This pinion takes the drive from a moulded wheel and hands it to a steel one inside a servo. It is also the bearing for the moulded wheel. Let z = 0 be the top of the 3.8 mm post on which it stands.
- Fixed pin on the axis: 1.99 mm, hardened, passing right through.
- Moulded wheel: hub 7.6 mm across, z 0.15 to 2.6, in glass-filled plastic that splits if a press fit stretches it by more than 0.02 mm. Its hole can follow any outline up to 4.4 mm across.
- Steel wheel: 35 teeth, module 0.4, 25°, shift −0.2, z 3.5 to 5.5, axis 9 mm away. Ratio 3.5:1.
- Fixed face above at z 5.65; leave 0.15 mm of float.

Stall puts 84 mN m through it and 39 N on its teeth. Top speed is 660 rpm, in grease. One per servo, 30,000 servos a year.

A ratio of 3.5 to 35 teeth makes this a ten-tooth pinion. A shift of +0.2 matches the wheel's −0.2 at 9 mm centres and strengthens the roots. The tips measure 4.96 mm.

The roots lie at 3.16 mm, which leaves only 0.58 mm of metal round the 2 mm bore. With 39 N on short teeth as well, that calls for quenched and tempered 42CrMo4.

The hub bears only 0.02 mm of stretch, so a hard press fit is out. Instead the lower 2.6 mm is turned down to 4.4 mm and the hob runs over both steps. The stub teeth that remain drive the hub as a spline: 84 / 1.9 = 44 N, shared by ten teeth. The step above them holds the hub down. The hub's hole is moulded 0.02 mm smaller than the stub over the tips and 0.01 mm narrower at each tooth, and that light grip keeps the hub from sliding down onto the post.

The bore is reamed in the same holding as the outside and runs the full 5.5 mm, so the pair turns steadily and keeps 0.15 mm of float.

The part in CadQuery (millimetres):

```python
"""Gear 2 pinion."""

import math
import cadquery as cq

small_lead_in = 0.2
# 39 N, steel on steel
module = 0.4
pinion = 10
angle = 25
shift = 0.2
addendum = 1
pinion_thinning = 0
gear_top_z = 34.1
hood_boss_z = 28.6
spigot_d = 4.4
gear_2_stub_l = 2.6
gear_2_pinion_h = gear_top_z - hood_boss_z
blank_chamfer = 0.1
gear_bore_d = 2.0


def tan(degrees):
    return math.tan(math.radians(degrees))


def polar(r, degrees):
    return (r * math.cos(math.radians(degrees)), r * math.sin(math.radians(degrees)))


def turned(profile):
    """A body of revolution about the Z axis, from its (radius, z) outline."""
    return cq.Workplane("XZ").polyline(profile).close().revolve(360, (0, 0, 0), (0, 1, 0))


def seat(d, mouth_z, floor_z, lead):
    """A bore with a lead-in at its mouth."""
    inward = math.copysign(lead, floor_z - mouth_z)
    return turned([(0, mouth_z), (d / 2 + lead * tan(30), mouth_z), (d / 2, mouth_z + inward), (d / 2, floor_z), (0, floor_z)])


def gear_outline(module, teeth, shift, pressure_angle, thinning, addendum=1.0, dedendum=1.25):
    """Involute teeth with fully rounded roots, the first of them on +x."""
    pitch_r = module * teeth / 2
    base_r = pitch_r * math.cos(math.radians(pressure_angle))
    tip_r, root_r = pitch_r + module * (addendum + shift), pitch_r - module * (dedendum - shift)

    def involute(r):
        a = math.acos(min(base_r / r, 1))
        return math.degrees(math.tan(a) - a)

    def half_tooth(r):
        return math.degrees((math.pi / 2 + 2 * shift * tan(pressure_angle) - thinning) / teeth) + involute(pitch_r) - involute(r)

    # The flanks start where one arc through the root touches both
    start_r = max(base_r, root_r)
    for _ in range(8):
        half_gap = math.radians(180 / teeth - half_tooth(start_r))
        slope = half_gap + math.acos(base_r / start_r)
        start_r = max(base_r, (root_r + start_r * math.sin(half_gap) * (1 - math.sin(slope)) / math.cos(slope)) / math.cos(half_gap))

    # a pinion's flank takes two arcs
    r0, r1, r2, r3, r4 = [start_r + (tip_r - start_r) * f for f in (0, 0.15, 0.4, 0.7, 1)]
    step = 360 / teeth
    outline = cq.Workplane("XY").moveTo(*polar(r0, -half_tooth(r0)))
    for k in range(teeth):
        a = k * step
        outline = (
            outline
            .threePointArc(polar(r1, a - half_tooth(r1)), polar(r2, a - half_tooth(r2)))
            .threePointArc(polar(r3, a - half_tooth(r3)), polar(r4, a - half_tooth(r4)))
            .threePointArc(polar(tip_r, a), polar(r4, a + half_tooth(r4)))
            .threePointArc(polar(r3, a + half_tooth(r3)), polar(r2, a + half_tooth(r2)))
            .threePointArc(polar(r1, a + half_tooth(r1)), polar(r0, a + half_tooth(r0)))
            .threePointArc(polar(root_r, a + step / 2), polar(r0, a + step - half_tooth(r0)))
        )
    return outline.close()


def gear_blank(d, h, spigot):
    """The chamfered blank of a hobbed gear; spigot is the diameter and length of a turned-down end at z = 0."""
    r, c = d / 2 + 0.01, blank_chamfer
    end_r, end_l = spigot[0] / 2, spigot[1]
    return turned([
        (0, 0), (end_r - c, 0), (end_r, c), (end_r, end_l), (r - c, end_l), (r, end_l + c),
        (r, h - c), (r - c, h), (0, h),
    ])


pinion_d = module * (pinion + 2 * addendum + 2 * shift)
height = gear_2_pinion_h
stub = (spigot_d, gear_2_stub_l)

result = (
    gear_outline(module, pinion, shift, angle, pinion_thinning, addendum=addendum)
    .extrude(height)
    .intersect(gear_blank(pinion_d, height, stub))
    .cut(seat(gear_bore_d, 0, height, lead=small_lead_in))
)
```
